This body hangs on a pipe robot's right side and houses two air cylinders that push brace arms upward, 251 N each. Wet and gritty; three a year.

From the rear axle's centre, x right, y forward, z up:
- Housing wall at x 50: M5 threads at y 136 and 236, z −22 and 20.
- Cylinders, 36 square and 130 long, at x 71, y 100 and 272, standing on z −34. They go in from the side. Foot threads M5 at x 60, 11 mm either side of each axis.
- Guide rods, 12 mm, at x 66.5, y 71 and 301, in bushes 14 outside and 15 long; each rod may see 15 N m.
- Cover plate on x 89: M5 at y 73 and 299, z −12 and 26.
- Rub strip on the upper outer edge at y 208, four M3 at 16 mm pitch. Regulator stud M6 at (56, 205, 64).
- Two 4 mm air tubes come down at y 144.5 and 155.5.

Wheels of 57.5 mm radius turn at y 0 and 372. The smallest pipe's wall has a 150 mm radius about x 0, z 80.

Cylinders, rods and housing must stay parallel, so all their seats are cut in one block of 6061, milled and black anodised.

The block is 252 mm long and keeps 2.5 mm from each wheel. A single pocket opens outward, so the cylinders slide in sideways. It leaves a 3 mm web against the housing and an 8 mm floor, which takes the 251 N. Drilled reliefs in the lower corners let the square cylinders sit down after a round cutter.

Each rod gets two bushes with centres 39 mm apart: 15 N m then loads each with 385 N, about 2 MPa on its bore.

The lower outer edge has a 7 mm bevel. A square corner at x 89, z −42 would lie 151 mm from the small pipe's centre and strike the wall. The upper edge slopes and carries the rub strip. A slot from y 138 to 170 lets the tubes in from above.

The part in FreeCAD (millimetres):

```python
"""Side block."""

import FreeCAD as App
import Part
from FreeCAD import Vector

RIGHT = Vector(1, 0, 0)
AHEAD = Vector(0, 1, 0)
UP = Vector(0, 0, 1)
DOWN = Vector(0, 0, -1)

PITCH = {2: 0.4, 2.5: 0.45, 3: 0.5, 4: 0.7, 5: 0.8, 6: 1, 7: 1, 8: 1.25, 12: 1.5, 16: 1.5, 20: 1.5, 24: 1.5, 30: 1}
CLEARANCE = {2: 2.4, 2.5: 2.9, 3: 3.4, 4: 4.5, 5: 5.5, 6: 6.6, 8: 9}
SUNK_HEAD = 2.24  # times the thread, ISO 10642
LEAD_IN = 0.5  # chamfer of seats, spigots and shaft ends
WHEELBASE = 372
HALF = 50  # half the housing's width
BODY_TOP = 56
LID_T = 8
LID_TOP = BODY_TOP + LID_T
BRACE_CYL_SIDE, BRACE_CYL_HOLES = 36, 22
SIDE_Y, SIDE_X, SIDE_BOTTOM, SIDE_FLAT, SIDE_SHOULDER = (60, WHEELBASE - 60), 89, -42, 62, 40
SIDE_WEB, SIDE_ROOM_TOP = 3, 32
BRACE_X, BRACE_Y, BRACE_FOOT = 71, (100, WHEELBASE - 100), -34

# Screws: thread, length, grip, places of the heads
BRACE_FOOT_SCREWS = (5, 16, BRACE_FOOT - SIDE_BOTTOM,
                     [Vector(BRACE_X - BRACE_CYL_HOLES / 2, y + k * BRACE_CYL_HOLES / 2, SIDE_BOTTOM)
                      for y in BRACE_Y for k in (-1, 1)])
SIDE_SCREWS = (5, 10, SIDE_WEB,
               [Vector(HALF + SIDE_WEB, y, z) for y in (136, WHEELBASE - 136) for z in (-22, 20)])
TUBE_SLOT = (138, 170)
SIDE_PLATE_SCREWS = (5, 12, 2,
                     [Vector(SIDE_X + 2, y, z) for y in (73, WHEELBASE - 73) for z in (-12, 26)])
SLOPE = Vector((SIDE_FLAT + SIDE_X) / 2, 208, (LID_TOP + SIDE_SHOULDER) / 2)
SLOPE_WAY = Vector(LID_TOP - SIDE_SHOULDER, 0, SIDE_X - SIDE_FLAT).normalize()
STRIP_T = 2
STRIP_SCREWS = (3, 8, STRIP_T,
                [SLOPE + AHEAD * x + SLOPE_WAY * STRIP_T for x in (-24, -8, 8, 24)])
GUIDE_X = 66.5
GUIDE_OFF = (-29, 29)
GUIDE_BUSH_BORE, GUIDE_BUSH_OUTSIDE, GUIDE_BUSH_WIDTH = 12, 14, 15
GUIDE_BUSH_Z = (-2, 37)
GUIDE_BORES = [Vector(GUIDE_X, y + off, 0) for y, off in zip(BRACE_Y, GUIDE_OFF)]
REGULATOR = Vector(56, 205, LID_TOP)


def drilled(places, way, d, depth):
    """Bores whose mouths face along way."""
    return [Part.makeCylinder(d / 2, depth, place, way * -1) for place in places]


def seat(places, way, d, depth, lead=LEAD_IN):
    """A bore that fits, with its lead-in."""
    return drilled(places, way, d, depth) + [
        Part.makeCone(d / 2 + lead, d / 2, lead, place, way * -1) for place in places]


def tapped(places, way, m, depth):
    """A thread at its major diameter, with the tap drill's run-on under it."""
    return drilled(places, way, m, depth) + drilled(places, way, m - PITCH[m], depth + 1.6 * PITCH[m])


def tap_for(screws, way):
    m, length, grip, places = screws
    return tapped([place - way * grip for place in places], way, m, length - grip + 1.6 * PITCH[m])


def clear_for(screws, way, sunk=False):
    m, length, grip, places = screws
    d = CLEARANCE[m]
    tools = drilled(places, way, d, grip)
    if sunk:
        head = SUNK_HEAD * m
        tools += [Part.makeCone(head / 2, d / 2, (head - d) / 2, place, way * -1) for place in places]
    return tools


def make_room():
    gap, inner = BRACE_CYL_SIDE / 2 + 0.5, HALF + SIDE_WEB
    rear, front = BRACE_Y
    relief = 5.2

    def point(y, z):
        return Vector(inner, y, z)

    # corner reliefs
    rear_relief = Part.Arc(point(rear - gap, BRACE_FOOT + 2 * relief),
                           point(rear - gap - relief, BRACE_FOOT + relief),
                           point(rear - gap, BRACE_FOOT)).toShape()
    front_relief = Part.Arc(point(front + gap, BRACE_FOOT),
                            point(front + gap + relief, BRACE_FOOT + relief),
                            point(front + gap, BRACE_FOOT + 2 * relief)).toShape()
    foot = Part.LineSegment(point(rear - gap, BRACE_FOOT), point(front + gap, BRACE_FOOT)).toShape()
    rest = Part.makePolygon([point(y, z) for y, z in (
        (front + gap, BRACE_FOOT + 2 * relief),
        (front + gap, LID_TOP + 1),
        (front - gap, LID_TOP + 1),
        (front - gap, SIDE_ROOM_TOP),
        (TUBE_SLOT[1], SIDE_ROOM_TOP),
        (TUBE_SLOT[1], LID_TOP + 1),
        (TUBE_SLOT[0], LID_TOP + 1),
        (TUBE_SLOT[0], SIDE_ROOM_TOP),
        (rear + gap, SIDE_ROOM_TOP),
        (rear + gap, LID_TOP + 1),
        (rear - gap, LID_TOP + 1),
        (rear - gap, BRACE_FOOT + 2 * relief),
    )])
    wire = Part.Wire([rear_relief, foot, front_relief] + rest.Edges)
    return Part.Face(wire).extrude(RIGHT * (SIDE_X - inner))


def make_side_block():
    corners = [(HALF, SIDE_BOTTOM), (SIDE_X - 7, SIDE_BOTTOM), (SIDE_X, SIDE_BOTTOM + 7),
               (SIDE_X, SIDE_SHOULDER), (SIDE_FLAT, LID_TOP), (HALF, LID_TOP)]
    outline = Part.makePolygon([Vector(x, SIDE_Y[0], z) for x, z in corners + corners[:1]])
    side = Part.Face(outline).extrude(AHEAD * (SIDE_Y[1] - SIDE_Y[0]))

    tools = [make_room()]
    tools += clear_for(SIDE_SCREWS, RIGHT)
    tools += clear_for(BRACE_FOOT_SCREWS, DOWN, sunk=True)
    tools += tap_for(SIDE_PLATE_SCREWS, RIGHT)
    tools += tap_for(STRIP_SCREWS, SLOPE_WAY)
    tools += tapped([REGULATOR], UP, 6, 10)
    mouth = GUIDE_BUSH_Z[1] + GUIDE_BUSH_WIDTH
    tools += drilled([bore + UP * LID_TOP for bore in GUIDE_BORES], UP, GUIDE_BUSH_OUTSIDE + 3, LID_TOP - mouth)
    tools += seat([bore + UP * mouth for bore in GUIDE_BORES], UP, GUIDE_BUSH_OUTSIDE, mouth - GUIDE_BUSH_Z[0])
    tools += drilled(GUIDE_BORES, UP, GUIDE_BUSH_BORE + 1, -SIDE_BOTTOM)
    for tool in tools:
        side = side.cut(tool)
    return side.removeSplitter()


result = make_side_block()
Part.show(result)
```
